- Keeps hoses and hands off a toothed belt and its two pulleys, which run under a drive plate. Hands come from the left (-x), through a service opening, and from the rear (+y), through a second one of 110 x 100 in the cabinet's rear wall, at x = 35 to 145 and from 44 below the datum to 56 above it. Both have screwed covers.
- Datum: spindle axis, underside of the drive plate. The pulleys are 42 mm across, at x = 0 and 90, and reach down to -20.7. The right one can move out by 2 mm.
- Two spacers, 11 mm across, end at -23, at y = ±31. Their 8 mm pilots run on into a seal block, which is pulled up from below and can clamp the guard.
- The spindle's 10 mm end passes down into that block, to -33.5.
- With the block off, the guard must come out to the left, past pillars that leave 84 mm between them, while belt and pulleys stay on.
- Dry cabinet, no load but the clamping. 150 are needed yearly.

A folded trough does this in one piece: floor, two sides and an end wall, laser-cut from 1.21 mm stainless sheet. The sides reach to 0.5 mm under the drive plate, and the floor passes 2.3 mm below the pulleys.

The end wall is on the left, where hands come in. The right end is open, so the guard needs to drop only 10.5 mm, clear of the spindle's end, before it slides left and the pulleys pass out of it. It runs to x = 115, which still covers the right pulley at its outermost, 112.9.

The open end does not keep off a hand that comes through the rear opening: it can reach round to the right pulley, whose rim lies only 4 mm inside. So the rear cover's designer is asked for a warning on its outside, 100 x 30 with letters 5 mm high, lasered into the steel so that it can't peel off: "Moving belt. Pull the mains plug before you undo these screws." The left cover's designer is asked for the same, since the guard comes out there and leaves the belt bare.

The width is 81 mm. Inside, that clears the spacers by 2.8 mm on each side; outside, it passes the pillars with 1.5 mm each.

It has no screws of its own. Two 8.4 mm holes slip over the pilots, and the seal block clamps the floor against the spacers. A 16 mm hole leaves 3 mm around the spindle.

The part in CadQuery (millimetres):

```python
"""Belt guard. A trough under belt and pulleys, which slides out to the left. The seal block clamps it to its spacers.

z = 0 is the drive plate's top face; its underside, the brief's datum, lies at z = -9.53.
"""

import cadquery as cq

SHEET = 1.21  # 18 gauge stainless
BEND_R = 1.3
BEND_OUT = BEND_R + SHEET
CORNER_GAP = 0.2
PLATE_T = 9.53
CLEAR = {2.5: 2.9, 3: 3.4, 4: 4.5, 5: 5.5, 6: 6.6, 8: 8.4}
SEAL_ROOM_D = 16
SEAL_SPACER_H = 23
SEAL_PILOT_D = 8
SEAL_EAR_Y = 31
GUARD_Z = -PLATE_T - SEAL_SPACER_H - SHEET
GUARD_XS, GUARD_Y, GUARD_GAP = (-25, 115), 40.5, 0.5


(left, right), y, top, relief = GUARD_XS, GUARD_Y, -PLATE_T - GUARD_GAP, BEND_OUT + CORNER_GAP

# Floor and side walls
trough = (
    cq.Workplane("YZ", origin=(left + relief, 0, 0))
    .moveTo(-y, top)
    .lineTo(-y, GUARD_Z + BEND_OUT)
    .tangentArcPoint((BEND_OUT, -BEND_OUT))
    .lineTo(y - BEND_OUT, GUARD_Z)
    .tangentArcPoint((BEND_OUT, BEND_OUT))
    .lineTo(y, top)
    .lineTo(y - SHEET, top)
    .lineTo(y - SHEET, GUARD_Z + BEND_OUT)
    .tangentArcPoint((-BEND_R, -BEND_R))
    .lineTo(-y + BEND_OUT, GUARD_Z + SHEET)
    .tangentArcPoint((-BEND_R, BEND_R))
    .lineTo(-y + SHEET, top)
    .close()
    .extrude(right - left - relief)
)

# Floor and left end wall
end = (
    cq.Workplane("XZ")
    .moveTo(left, top)
    .lineTo(left, GUARD_Z + BEND_OUT)
    .tangentArcPoint((BEND_OUT, -BEND_OUT))
    .lineTo(right, GUARD_Z)
    .lineTo(right, GUARD_Z + SHEET)
    .lineTo(left + BEND_OUT, GUARD_Z + SHEET)
    .tangentArcPoint((-BEND_R, BEND_R))
    .lineTo(left + SHEET, top)
    .close()
    .extrude(y - relief, both=True)
)

# Holes for the spindle and for the spacers' two pilots
holes = (
    cq.Workplane("XY")
    .circle(SEAL_ROOM_D / 2)
    .pushPoints([(0, -SEAL_EAR_Y), (0, SEAL_EAR_Y)])
    .circle(CLEAR[SEAL_PILOT_D] / 2)
    .extrude(GUARD_Z - SHEET)
)

guard = trough.union(end).cut(holes)

result = guard
```
